- Joins the outside lead to a snap switch's moving leaf, and is the pivot for leaf and lever.
- Datum: body's middle; x toward the tabs, y toward the button.
- Case: holds 0.5 mm strip, 6.4 mm wide, from (−1, −2.75) to (2, −2.75), then down and out through its underside at y −7.95. Ribs grip the strip, the last at y −7.3; below them the slot is 0.7 mm wide.
- Leaf: 0.15 mm thick, pivot (−2.8, 0.68), pressed toward −x, swings 2.7°.
- Lever: 0.3 mm thick, pivot (−3.6, −0.43), pressed toward +x, lies 27° to 6° above −x.
- Each has two legs, 1.7 to 3.0 mm either side of the middle, and is pressed with 5.3 to 6.1 N by a 2.8 mm coil that passes between them.
- Lead: receptacle for a 4.8×0.5 mm tab pointing along +x, at least 2.5 mm clear of the underside; pushed on with up to 45 N.
- 0.2 A at 30 V DC; 1,000,000 a year.

One stamping does both jobs: C260 brass, 0.5 mm, from a progressive die. It is tumbled, then silver-plated because current crosses at the leaf's pivot.

Two cheeks are bent up, 4.2 mm apart inside, which lets the coil through and puts one under each pair of legs. Each cheek has two 90 degree V-notches facing opposite ways, so leaf and lever press against each other through the metal between and hardly load the bends. The lever's notch is turned 15 degrees to face the middle of its swing.

The strip then runs down out of the case and bends into the tab, 2.9 mm clear of the underside. The tab has 1 mm chamfers and a 1.7 mm hole.

The 45 N push needs a lip on the case. Without one it gives 45 × 3.8 / 0.267 = 640 MPa at the case's last ribs, 0.65 mm inside its edge, which would bend the strip. Alone, the strip bears about 25 N, or 360 MPa, unless the receptacle is held parallel to the tab. So the case's designer is asked for a lip 2 mm thick and 5 mm wide on the strip's −x side, down to y −10.3, with a rib at y −10 that touches the strip as the slot's ribs do. A lip merely flush with the slot's wall would stand (0.7 − 0.5) / 2 = 0.1 mm off, and the strip would bend for good before it got there. With the rib, the push gives 45 × 1.1 / 0.267 = 185 MPa, which the strip bears. The strip is straight down to y −10.35, so the lip clears its bend.

The model, in OpenSCAD:

```openscad
// Common terminal.

$fn = 96;

STRIP_T = 0.5;
STRIP_W = 6.4;
BEND_R = 0.5;
TAB_W = 4.8;
TAB_L = 6.5;
TAB_CHAMFER = 1;
TAB_HOLE = 1.7;
TAB_HOLE_AT = 3.2;
NC_Y = 0.7;
CRANK = 2;
COM_X = 2;
COM_Y = -11.1;
COM_END = 10.4;
RUN_Y = -2.75;
RUN_START = -1; // inside the case
FIXED_H = 1;
MOVING_H = 0.7;
LEAF_T = 0.15;
LEAF_X = -2.8;
LEAF_Y = NC_Y + CRANK - STRIP_T / 2 - FIXED_H - MOVING_H - LEAF_T / 2;
LEVER_T = 0.3;
LEVER_X = -3.6;
LEVER_Y = LEAF_Y - 1.1; // the spring's line never falls this low, so the lever always comes back
CHEEK_Z = 2.1;
CHEEK_REAR = -4.8;
CHEEK_FRONT = -2;
CHEEK_TOP = 1.7;
NOTCH_L = 0.9;
NOTCH_R = 0.1;
NOTCH_RISE = 15; // the lever's notch faces the middle of its swing
NECK_Z = CHEEK_Z - BEND_R;
CHEEK_FOOT = RUN_Y + STRIP_T / 2 + BEND_R;

half = STRIP_T / 2;
eps = 0.01;

// The vector of that length at angle degrees from +x.
function polar(length, angle) = length * [cos(angle), sin(angle)];

// The points of a quarter turn or less about centre.
function arc(centre, r, start, end, steps = 24) =
    [for (i = [0:steps]) centre + polar(r, start + (end - start) * i / steps)];

LEAF_NOTCH = [LEAF_X - LEAF_T, LEAF_Y];
LEVER_NOTCH = [LEVER_X, LEVER_Y] + polar(LEVER_T, -NOTCH_RISE);
FLANKS = [for (angle = [-45, 45, 135 - NOTCH_RISE, 225 - NOTCH_RISE]) polar(NOTCH_L, angle)];
CHEEK = [
    [CHEEK_FRONT, CHEEK_FOOT - eps],
    [CHEEK_FRONT, LEVER_Y - 0.5],
    LEAF_NOTCH + FLANKS[0],
    LEAF_NOTCH,
    LEAF_NOTCH + FLANKS[1],
    [(LEAF_NOTCH + FLANKS[1]).x, CHEEK_TOP],
    [(LEVER_NOTCH + FLANKS[2]).x, CHEEK_TOP],
    LEVER_NOTCH + FLANKS[2],
    LEVER_NOTCH,
    LEVER_NOTCH + FLANKS[3],
    [CHEEK_REAR, LEVER_Y - 1],
    [CHEEK_REAR, CHEEK_FOOT],
];

// What is cut from the strip round a push-on tab that ends at x = end.
module tab_offcut(end, y) {
    translate([end, y, 0])
        rotate([90, 0, 0])
            linear_extrude(2 * STRIP_T, center = true)
                difference() {
                    translate([(1 - TAB_L) / 2, 0])
                        square([TAB_L + 1, STRIP_W + 1], center = true);
                    difference() {
                        polygon([
                            [-TAB_L - eps, -TAB_W / 2],
                            [-TAB_CHAMFER, -TAB_W / 2],
                            [0, -TAB_W / 2 + TAB_CHAMFER],
                            [0, TAB_W / 2 - TAB_CHAMFER],
                            [-TAB_CHAMFER, TAB_W / 2],
                            [-TAB_L - eps, TAB_W / 2],
                        ]);
                        translate([-TAB_HOLE_AT, 0])
                            circle(d = TAB_HOLE);
                    }
                }
}

module common() {
    run_bend = [COM_X - half - BEND_R, RUN_Y - half - BEND_R];
    com_bend = [COM_X + half + BEND_R, COM_Y + half + BEND_R];
    difference() {
        linear_extrude(STRIP_W, center = true)
            polygon(concat(
                [[RUN_START, RUN_Y + half]],
                arc(run_bend, BEND_R + STRIP_T, 90, 0),
                arc(com_bend, BEND_R, 180, 270),
                [[COM_END, COM_Y + half], [COM_END, COM_Y - half]],
                arc(com_bend, BEND_R + STRIP_T, 270, 180),
                arc(run_bend, BEND_R, 0, 90),
                [[RUN_START, RUN_Y - half]]
            ));
        tab_offcut(COM_END, COM_Y);
    }
}

// the anchor: a neck, and a cheek bent up on each side of it
module neck() {
    translate([CHEEK_REAR, RUN_Y - half, -NECK_Z])
        cube([RUN_START - CHEEK_REAR + eps, STRIP_T, 2 * NECK_Z]);
}

// runs on by eps into the neck and the cheek
module bend() {
    translate([CHEEK_FRONT, CHEEK_FOOT, NECK_Z])
        rotate([0, -90, 0])
            linear_extrude(CHEEK_FRONT - CHEEK_REAR)
                polygon(concat(
                    [[-eps, -BEND_R - STRIP_T]],
                    arc([0, 0], BEND_R + STRIP_T, 270, 360),
                    [[BEND_R + STRIP_T, eps], [BEND_R, eps]],
                    arc([0, 0], BEND_R, 360, 270),
                    [[-eps, -BEND_R]]
                ));
}

module cheek() {
    translate([0, 0, CHEEK_Z])
        linear_extrude(STRIP_T)
            // rounds the roots of the two notches
            offset(r = -NOTCH_R)
                offset(delta = NOTCH_R)
                    polygon(CHEEK);
    bend();
}

union() {
    common();
    neck();
    cheek();
    mirror([0, 0, 1])
        cheek();
}
```
